A clamp on a trailer jack has one fixed upright plate and one loose plate. The loose plate stands on its own foot and slides sideways to suit the frame. Design the arm that it stands on.

Measure outward from the fixed plate's face and down from the arm's top. The fixed plate is 100 mm wide and ends 20 mm below the arm's top. A coupling plate passes right under that edge, so nothing may hang lower. The loose plate's foot is 100 mm wide and 23 mm long where it is flat. It starts 129 mm out in the usual position and 141 mm out on the widest frame.

Half of the 350 kg payload, 1.7 kN, may rest on the foot. A separate brace will stiffen the corner above the arm, but don't count on it. Outdoor use with road salt; 1,000 needed each year.

The arm is a cantilever only 20 mm deep. With the foot's load about 150 mm out, it bends with 1,715 × 0.15 = 257 N m. A flat 5 mm plate, 93 mm wide, has a section modulus of 390 mm³ and would see some 660 MPa, far beyond mild steel.

So I fold both long edges of a 5 mm strip under, into a shallow channel with 12 mm lips. It is 19 mm deep and clears the coupling plate by 1 mm. The section modulus at the lips rises to about 2,240 mm³, and the stress falls to 115 MPa.

The inside bend radius is 4.5 mm, a little under the thickness, so the strip is bought in a cold-forming quality. The arm is 93 mm wide, which leaves room for welding to the 100 mm plate. It is 154 mm long, so on the widest frame the foot still has 13 mm of support. It is plated after welding.

The part in FreeCAD (millimetres):

```python
"""Lower arm. X runs outward, and the fixed plate's face lies at x = 33; the arm's top is at z = 0."""

import FreeCAD as App
import Part
from FreeCAD import Vector

SHOE_R = 4.5
OUTER_A = 50
JAW_T = 8
FIXED_X = OUTER_A / 2
ARM_T = 5
ARM_Y = 37
ARM_LIP = 12
ARM_END = 187


def rail(t, half, under, x0, x1):
    """A plate whose long edges are folded under; its top lies at z = 0."""
    r = SHOE_R
    low, lip = -2 * (r + t), half - under

    def arc(*points):
        return Part.Arc(*[Vector(x0, y, z) for y, z in points]).toShape()

    def lines(*points):
        return Part.makePolygon([Vector(x0, y, z) for y, z in points]).Edges

    side = Part.Wire(
        lines((half, -t), (0, -t), (0, 0), (half, 0))
        + [arc((half, 0), (half + r + t, low / 2), (half, low))]
        + lines((half, low), (lip, low), (lip, low + t), (half, low + t))
        + [arc((half, low + t), (half + r, low / 2), (half, -t))]
    )
    body = Part.Face(side).extrude(Vector(x1 - x0, 0, 0))
    return body.fuse(body.mirror(Vector(0, 0, 0), Vector(0, 1, 0))).removeSplitter()


arm = rail(ARM_T, ARM_Y, ARM_LIP, FIXED_X + JAW_T, ARM_END)

result = arm
Part.show(result)
```
